A laser profiler must look past the tail of a pipe crawler, and this part carries it there; 100 a year. From the outer face of the stern wall, which is 4 mm thick, it is held by an M20 x 1.5 nut, 10 high, on the inside, through a 20.3 mm hole with a flat 9.35 mm from its centre; neighbouring fittings leave a 37 mm circle free. The 0.14 kg profiler has an M16 x 0.75 stem 14 mm long and an O-ring in its face that reaches 20.6 mm across, its window begins 62 mm behind that face and must clear fairings that end 234 mm behind the wall, its lead runs into the hull, and a hand or a snagged cable may pull sideways on its end, 84 mm behind that face, with 100 N.

The window needs 234 - 62 = 172 mm of reach, so I make the boom 174 mm long. It is a hollow part that keeps the lead dry, turned from 6061.

The shaft is 22 mm across, just enough to give the profiler's O-ring a full face. With a 12 mm bore, 100 N at 174 + 84 = 258 mm gives 25.8 N m on 953 mm³, or 27 MPa at the root. Even if the stem's thread took all of it, its 476 mm³ would see only 54 MPa. A 3 mm chamfer at the root strengthens the corner.

A foot 34 mm across spreads the load on the thin wall and fits between the neighbours. Its face has a groove for a 24 x 2 O-ring. The 20 mm stem has a flat, so the boom can't turn while the nut is tightened.

The outer end is tapped M16 x 0.75. The tap drill runs on to 110 mm deep, which gives the lead more room and saves weight.

CAD program (CadQuery, mm):

```python
"""Profiler boom. It holds the profiler's window behind the fairings; z = 0 is the stern wall's outer face, +z points away from the hull"""

import cadquery as cq

SMALL_CORD = 2
SMALL_GLAND = 1.5
SMALL_GROOVE = 2.7
KEY_FLAT = 0.8
SOCKET_D = 16
BOOM_L, BOOM_D, BOOM_FOOT_D, BOOM_FOOT_T, BOOM_STEM_D, BOOM_STEM_L = 174, 22, 34, 5, 20, 16
BOOM_BORE, BOOM_TAP_DRILL_L, BOOM_RING, PROFILER_PITCH = 12, 110, 24, 0.75
LEAD_IN, EDGE_BREAK = 0.8, 0.6


def revolved(*corners):
    """A round piece from the corners (r, z) of its half section."""
    return cq.Workplane("XZ").polyline(corners).close().revolve(360, (0, 0), (0, 1))


def tapped(size, length, pitch, depth):
    """Threaded two pitches past that length, and drilled to depth; it goes in along -z from the origin."""
    bore, drill = size / 2, (size - pitch) / 2
    thread_depth = length + 2 * pitch
    return revolved((0, 0.2), (bore, 0.2), (bore, -thread_depth), (drill, -thread_depth),
                    (drill, -depth), (0, -depth - 0.6 * drill))


FITTING_L = 14
BOOM_SOCKET = tapped(SOCKET_D, FITTING_L, PROFILER_PITCH, BOOM_TAP_DRILL_L).translate((0, 0, BOOM_L))
BOOM_GROOVE = (
    cq.Workplane("XY")
    .circle((BOOM_RING + SMALL_CORD + SMALL_GROOVE) / 2)
    .circle((BOOM_RING + SMALL_CORD - SMALL_GROOVE) / 2)
    .extrude(SMALL_GLAND)
)


def boom_body():
    bore, stem, foot, shaft = BOOM_BORE / 2, BOOM_STEM_D / 2, BOOM_FOOT_D / 2, BOOM_D / 2
    return revolved(
        (bore, -BOOM_STEM_L + LEAD_IN), (bore + LEAD_IN, -BOOM_STEM_L),
        (stem - 1, -BOOM_STEM_L), (stem, -BOOM_STEM_L + 1),
        (stem, 0),
        (foot - 0.3, 0), (foot, 0.3),
        (foot, BOOM_FOOT_T - EDGE_BREAK), (foot - EDGE_BREAK, BOOM_FOOT_T),
        (shaft + 3, BOOM_FOOT_T), (shaft, BOOM_FOOT_T + 3),
        (shaft, BOOM_L - 0.2), (shaft - 0.2, BOOM_L),
        (bore, BOOM_L),
    )


# A flat on top of the stem clocks it
stem_flat = (
    cq.Workplane("XY")
    .box(BOOM_STEM_D, BOOM_STEM_D, BOOM_STEM_L, centered=(True, False, False))
    .translate((0, BOOM_STEM_D / 2 - KEY_FLAT, -BOOM_STEM_L))
)

result = boom_body().cut(stem_flat).cut(BOOM_GROOVE).cut(BOOM_SOCKET)
```
